- This arm turns the rotation of a steering drive into the push and pull of two tie rods, one to each front wheel of a small cart.
- Datum: the drive's upright axis, x toward the cart's rear.
- Drive output: a 46 mm face with a 24 mm pilot 1.5 mm high, four M4 threads on a 36 mm circle at 45° to x, and a 3 mm dowel hole on that circle at 90°. It turns ±35°, with 20 N·m rated and 37 N·m peak. An 8 mm cable tube, open at the pilot, runs down through it to its electronics.
- Wheel arms: 75 mm long, with their pins at x = 72 and 255 mm to each side. Their top faces lie 8 mm above the drive's output, and the rods should lie level.
- Tie rods: ends 22 mm wide on 10 mm shoulder screws with M8 threads; their length is made to suit.
- Kingpins 554 mm apart, wheelbase 930 mm. The inner wheel must reach 35° and turn further than the outer one.
- Tyre spray. 20 a year.

The level of the rods sets the thickness: 8 mm of plate brings their seats flush with the wheel arms. It also gives the M8 shoulder screws one diameter of thread, which is why the arm is steel, S235, and not aluminium.

The two pins sit 64 mm behind the axis and 28 mm apart, so the 22 mm rod ends clear each other by 6 mm. With the drive at 35°, the inner wheel turns 38° and the outer one 25°. A perfect common turning centre would want 28°, which is close enough at a cart's speed.

Straight ahead, peak torque puts 37 / 0.064 = 580 N on the pins. At full lock the outer wheel's rod acts on a lever of only 38 mm, so its pin may take 37 / 0.038 = 970 N. That makes about 13 MPa in the plate across the pilot's pocket.

The outline is laser-cut. The 24.1 mm pocket, the dowel hole and the threads are made on the mill, because they locate the linkage. Zinc plating keeps off rust.

The pilot sits in a pocket 2 mm deep in the underside. A bore right through would be simpler, but would let spray run down the drive's open cable tube to its electronics. The pocket takes the 1.5 mm pilot with 0.5 mm to spare, and leaves 6 mm of steel over the tube.

The model, in build123d:

```python
"""Pitman arm."""

import math
from collections import namedtuple
from functools import cache
from build123d import *

PITMAN_ARM = 64
PITMAN_SPREAD = 14
LINK_T = 8
PILOT_POCKET = 2  # its depth from below; the steel over it keeps spray out of the drive's cable tube
Module = namedtuple("Module", "size d race gear seat spigot length stator bearing tube case out dowel flange stack plate ratio rated peak watts grams")
J17 = Module(17, 62, 6.5, 19, 40, 0, 53, (50, 30, 14), (6802, 15, 24, 5), (10, 8, 11), (3, 4, 55.5), (4, 4, 36), (3, 8), 46, 46, 6, 100, 20, 37, 200, (290, 140, 55, 9))
CLEAR = {2: 2.4, 2.5: 2.9, 3: 3.4, 4: 4.5, 5: 5.5, 6: 6.6, 8: 9}
Z = Vector(0, 0, 1)


def polar(radius, angle):
    return radius * math.cos(math.radians(angle)), radius * math.sin(math.radians(angle))


def bolt_circle(pattern, z=0, between=False):
    """The points of (screw size, count, circle), half a step off the x axis, or between those."""
    _, count, circle = pattern
    return [(*polar(circle / 2, 360 / count * (k + (0 if between else 0.5))), z) for k in range(count)]


def grid(xs, ys, zs):
    return [(x, y, z) for x in xs for y in ys for z in zs]


def both(value):
    return -value, value


def outline(points, plane=Plane.XY, radius=0):
    """A polygon; a point's third number, or else radius, rounds that corner."""
    with BuildSketch() as sketch:
        with BuildLine():
            Polyline(*[p[:2] for p in points], close=True)
        make_face()
        for p in points:
            if r := (p[2] if len(p) > 2 else radius):
                fillet(sketch.vertices().sort_by_distance((*p[:2], 0))[0], r)
    face = sketch.face()
    return plane * (face if face.normal_at().Z > 0 else -face)


def posts(points, way, d, length, mode=Mode.ADD):
    add([Solid.make_cylinder(d / 2, length, Plane(origin=p, z_dir=way)) for p in points], mode=mode)


def holes(points, way, d, depth):
    posts(points, way, d, depth, Mode.SUBTRACT)


def out_dowel(j, z=0):
    return bolt_circle(j.out, z, between=True)[1:2]


def pilot_d(j):
    return j.bearing[2] + 0.1


@cache
def make_pitman_arm():
    with BuildPart() as p:
        extrude(outline([(-25, -25, 24), (PITMAN_ARM + 11, -25, 10), (PITMAN_ARM + 11, 25, 10), (-25, 25, 24)]), LINK_T)
        holes([(0, 0, 0)], Z, pilot_d(J17), PILOT_POCKET)
        holes(bolt_circle(J17.out), Z, CLEAR[4], LINK_T)
        holes(out_dowel(J17), Z, J17.dowel[0], LINK_T)
        holes(grid([PITMAN_ARM], both(PITMAN_SPREAD), [0]), Z, 8, LINK_T)
    return p.part


result = make_pitman_arm()
```
